A nailer's magazine is fed by a flat coiled spring, and this drum carries the coil behind the nails.
- It turns on a shoulder screw fixed to the pusher's side: 6 mm shoulder, 9 mm long from the pusher's face, then an 8 mm head 1.4 mm thick.
- Spring: strip 8 mm wide, coil up to 19.3 mm outside on a 14 mm core, pulling about 11 N.
- The strip runs forward beside the nails, so it must stay at least 2.5 mm off the pusher's face.
- Room: a wall 12 mm from the pusher's face, a floor 10.6 mm below the screw's axis.
- It makes several turns each time the pusher is drawn back 386 mm, in dust and without regular oiling.
- Needed: 4,000 a year.

Dry running on a steel shoulder under only 11 N suits acetal. The shape is round and the number small, so it is turned and needs no mould.

The 14 mm core matches the coil. A flange on the pusher's side, 20 mm across and 2.8 mm thick, is just larger than the full coil and holds the strip off the nails. It still clears the floor by at least 0.6 mm.

The bore is 6.2 mm on the 6 mm shoulder. Only 8.6 mm of the drum's length lies under the screw's head, against 9 mm of shoulder, so 0.4 mm of end play remains after the screw is tight. The head sinks into an 8.5 mm counterbore. That lets the drum be 11.1 mm long, with 8.3 mm of core for the 8 mm strip, and still end short of the wall.

The far side needs no second flange: the magazine's wall keeps the coil on.

CAD program (CadQuery, mm):

```python
"""Drum. Its flange keeps the feed spring away from the nails."""

import cadquery as cq

DRUM_D = 14
DRUM_PIN = 6
DRUM_HEAD = (9, 10.4)
DRUM_FLANGE = (20, 2.8)
FEED_WIDTH = 8

(wide, thick), bore, seat = DRUM_FLANGE, DRUM_PIN + 0.2, DRUM_HEAD[0] - 0.4
top = thick + FEED_WIDTH + 0.3

result = (
    cq.Workplane("XY")
    .circle(wide / 2)
    .extrude(thick)
    .faces(">Z")
    .workplane()
    .circle(DRUM_D / 2)
    .extrude(top - thick)
    .faces(">Z")
    .workplane()
    .cboreHole(bore, 8.5, top - seat)
)
```
